Two thigh supports of a wearable chair are joined by a rod in a sleeve. A sprung button in the rod sets their spacing. Positions are from the rod's axis, outward, and along the rod from the button's middle.

- Rod: 17 mm outside. Its window runs from −6.6 to +3.6 mm along the rod and is 7.6 mm wide, with 2.2 mm corners. The floor inside is 5.8 mm beyond the axis.
- Sleeve: bore 17.2 mm, outside 23 mm, with raised bands of 24.4 mm. Slots 7.4 mm long run round it, so the button swings 45 degrees each way with the rod. At each slot a scallop of 8 mm radius dips to the bore, so that a fingertip can follow the button down.
- At the widest setting the button stands outside the sleeve, whose end is then 3.7 mm from its middle on the − side. It must still not jump out.
- Forced past 45 degrees, it should give way and not break.
- Spring: 4 mm outside, 13.3 mm long at rest, 4 to 9 N.
- Load along the rod: 20 N. Runs dry.
- One per chair, 20,000 a year.

It slides dry against nylon each time the wearer takes a step, and against aluminium each time it is pressed, so I mould it in acetal.

Along the rod it is 6.6 mm long above the lip, 0.4 mm free a side in the slot, with square ends that hold the spacing. Across the rod it is a ridge with steep flanks and a rounded crest. If the thighs are forced past their swing, the slot's end rides up a flank and pushes the button down.

The crest stands 11.8 mm from the axis, a little proud of the sleeve. A 3.4 mm stroke takes it to 8.4 mm, under the 8.6 mm bore radius, and the button then rests on the window's floor. Small bevels at both ends of the crest help it slip under the next ring.

A 3 mm lip on the − side is cut to the bore's curve and lies under the sleeve. It still reaches under the sleeve's end at the widest setting, where nothing else holds the button in. A blind hole, 4.6 mm across, takes the spring.

CAD program (build123d, mm):

```python
"""Width button. x runs along the rod from the button's middle, and y = 0 is the rod's axis; outward is -y."""

import math
from contextlib import contextmanager
from build123d import *

RIB_DRAFT = 0.6
SLEEVE_BORE = 17.2
ROD_R = 8.5
CATCH_W = 6.8
CATCH_H = 7.2
CATCH_LIP = 3
CATCH_R = 2
CATCH_EAVES, CATCH_RAMP, CATCH_ROUND, CATCH_BEVEL = -7.6, 62, 2.3, 0.8  # its ridge, whose flanks let it slip out of the slot's ends
CATCH_STROKE, CATCH_FLOOR, CATCH_ROOF = 3.4, 5.8, -7.5
WIDTH_SPRING = (0.5, 4, 9, 16, CATCH_FLOOR - CATCH_ROOF)
SIDES = (-1, 1)


@contextmanager
def drafted(plane, amount, draft, mode=Mode.ADD):
    """A sketch on the plane, extruded with draft into true planes and cones: it narrows as it leaves the plane."""
    with BuildSketch(plane) as outline:
        yield outline
    root = plane if amount > 0 else plane.reverse()
    solids = extrude(outline.sketch, amount=abs(amount), dir=root.z_dir, mode=Mode.PRIVATE).solids()
    add([solid.draft(solid.faces() - solid.faces().filter_by(root), root, draft) for solid in solids], mode=mode)


def tan(degrees):
    return math.tan(math.radians(degrees))


def oblong(u0, u1, v0, v1, mode=Mode.ADD, radius=0):
    """A rectangle between two pairs of edges, in the open sketch."""
    with Locations(((u0 + u1) / 2, (v0 + v1) / 2)):
        if radius:
            RectangleRounded(abs(u1 - u0), abs(v1 - v0), radius, mode=mode)
        else:
            Rectangle(abs(u1 - u0), abs(v1 - v0), mode=mode)


def at_y(y):
    """The plane at y, with x across and z up."""
    return Plane.XZ.offset(-y)


def at_x(x):
    """The plane at x, with y across and z up."""
    return Plane.YZ.offset(x)


skirt, eaves = CATCH_FLOOR - CATCH_STROKE, CATCH_H / 2 + 1
apex = (CATCH_EAVES - CATCH_H / 2 * tan(CATCH_RAMP), 0)
crest = apex[0] + CATCH_ROUND * (1 / math.cos(math.radians(CATCH_RAMP)) - 1)
with BuildPart() as button:
    with drafted(at_y(skirt), skirt - apex[0], RIB_DRAFT):
        oblong(-CATCH_W / 2 - CATCH_LIP, CATCH_W / 2, -CATCH_H / 2, CATCH_H / 2, radius=CATCH_R)
    with BuildSketch(Plane.YZ) as ridge:
        low = apex[0] + eaves * tan(CATCH_RAMP)
        Polygon(apex, (low, -eaves), (CATCH_FLOOR, -eaves), (CATCH_FLOOR, eaves), (low, eaves), align=None)
        fillet(ridge.vertices().sort_by(Axis.X)[0], CATCH_ROUND)
    extrude(amount=CATCH_W, both=True, mode=Mode.INTERSECT)
    # both ends of the crest are bevelled, so that it slips under the next ring
    with BuildSketch():
        for side in SIDES:
            Polygon((side * (CATCH_W / 2 - CATCH_BEVEL - 1), crest - 1), (side * CATCH_W / 2, crest - 1), (side * CATCH_W / 2, crest + CATCH_BEVEL), align=None)
    extrude(amount=CATCH_H, both=True, mode=Mode.SUBTRACT)
    # the lip that lies under the sleeve
    with BuildSketch(at_x(0.1 - CATCH_W / 2)):
        oblong(-2 * ROD_R, 0, -CATCH_H, CATCH_H)
        Circle(SLEEVE_BORE / 2, mode=Mode.SUBTRACT)
    extrude(amount=-CATCH_W, mode=Mode.SUBTRACT)
    with drafted(at_y(skirt), skirt - CATCH_ROOF, RIB_DRAFT, Mode.SUBTRACT):
        Circle(WIDTH_SPRING[1] / 2 + 0.3)

result = button.part
```
